This part joins a robotic hand to its arm. Heights count from the arm's mounting face, z = 0.
- Arm side: a spigot 38 mm in diameter and 8 mm long, with four radial M3 threads at 90°, 4 mm above the face. The screws' heads must not stand out.
- Hand side: the palm frame's flat aluminium foot, 38 mm wide (x ±19) and 16 mm deep (y −9 to 7), which stands at z = 11.5. It must not turn or shift.
- Above z = 8.3, plastic shells surround the part and leave a space about 51 mm across. Below that, stay within 55 mm.
- Load: 10 N m of bending at the wrist, from a load on the fingers that presses toward +y.
- Dry indoor use; 1,000 a year.

The arm needs a round, accurate bore and the frame a flat seat, so I turn the ring from 6061 aluminium and mill only the seat and holes. The 38 mm bore is 8.1 mm deep, so the spigot never bottoms.

The body is 52 mm across. Recesses of 6 mm sink the radial screws' heads and leave 3.5 mm of metal under them. Above the shoulder it narrows to 46 mm to clear the shells.

A slot 1.5 mm deep takes the frame's foot with 0.05 mm of play on each side and stops it turning. Four M3 countersunk screws come up from inside the bore, at x ±9, y −5 and 3, with heads flush so that the spigot fits under them. Tipping about the foot's edge at y = 7 loads the outer pair with 10,000 / (2 × (12 + 4² / 12)) = 375 N each, which M3 carries easily. The web they clamp is 3.4 mm thick.

CAD program (build123d, mm):

```python
"""Wrist ring."""

from build123d import *

ADD = Mode.ADD
CUT = Mode.SUBTRACT
RING_HEIGHT = 8.1
MOUNT_D, RING_D, RING_HOLE, RING_RECESS = 38, 52, 3.5, 6
RING_SPIGOT, RING_TOP, FRAME_FOOT = 46, 13, 11.5
FRAME_FRONT = -9
FRAME_BACK = 7
FOOT_SCREWS = [(x, y) for x in (-9, 9) for y in (-5, 3)]


def across(axis, at):
    """The sketch plane square to an axis; it shows (y, z), (x, z) or (x, y)."""
    return {"x": Plane.YZ.offset(at), "y": Plane.XZ.offset(-at), "z": Plane.XY.offset(at)}[axis]


def outline(*corners):
    """A polygon; a third number rounds that corner."""
    with BuildSketch() as sketch:
        Polygon(*[corner[:2] for corner in corners], align=None)
        for a, b, radius in (corner for corner in corners if len(corner) == 3 and corner[2]):
            fillet(sketch.vertices().sort_by_distance((a, b, 0))[0], radius)
    return sketch.sketch


def oblong(a0, a1, b0, b1, radius=0):
    return outline((a0, b0, radius), (a1, b0, radius), (a1, b1, radius), (a0, b1, radius))


def discs(d, *centres):
    with BuildSketch() as sketch:
        with Locations(*(centres or [(0, 0)])):
            Circle(d / 2)
    return sketch.sketch


def prism(sketch, axis, start, end, mode=ADD):
    extrude(across(axis, start) * sketch, end - start, dir=[float(axis == name) for name in "xyz"], mode=mode)


def holes(d, centres, axis, start, end):
    prism(discs(d, *centres), axis, start, end, CUT)


def spun(*points, mode=ADD):
    """A body of revolution about z from (diameter, z)."""
    revolve(Plane.XZ * outline(*[(d / 2, z) for d, z in points]), Axis.Z, mode=mode)


with BuildPart() as ring:
    spun((MOUNT_D + 1, 0), (RING_D - 0.8, 0), (RING_D, 0.4), (RING_D, RING_HEIGHT), (RING_SPIGOT, RING_HEIGHT), (RING_SPIGOT, RING_TOP - 0.5),
         (RING_SPIGOT - 1, RING_TOP), (0, RING_TOP), (0, RING_HEIGHT), (MOUNT_D, RING_HEIGHT), (MOUNT_D, 0.5))
    prism(oblong(-30, 30, FRAME_FRONT - 0.05, FRAME_BACK + 0.05), "z", FRAME_FOOT, RING_TOP, CUT)  # locates the frame
    for axis in "xy":
        holes(RING_HOLE, [(0, RING_HEIGHT / 2)], axis, -30, 30)
        for side in (-1, 1):
            holes(RING_RECESS, [(0, RING_HEIGHT / 2)], axis, side * (RING_D / 2 - 3.5), side * 30)
    with Locations(*[Pos(x, y, RING_HEIGHT) * Rot(180, 0, 0) for x, y in FOOT_SCREWS]):
        CounterSinkHole(1.7, 3.4, 5, 90)

result = ring.part
```
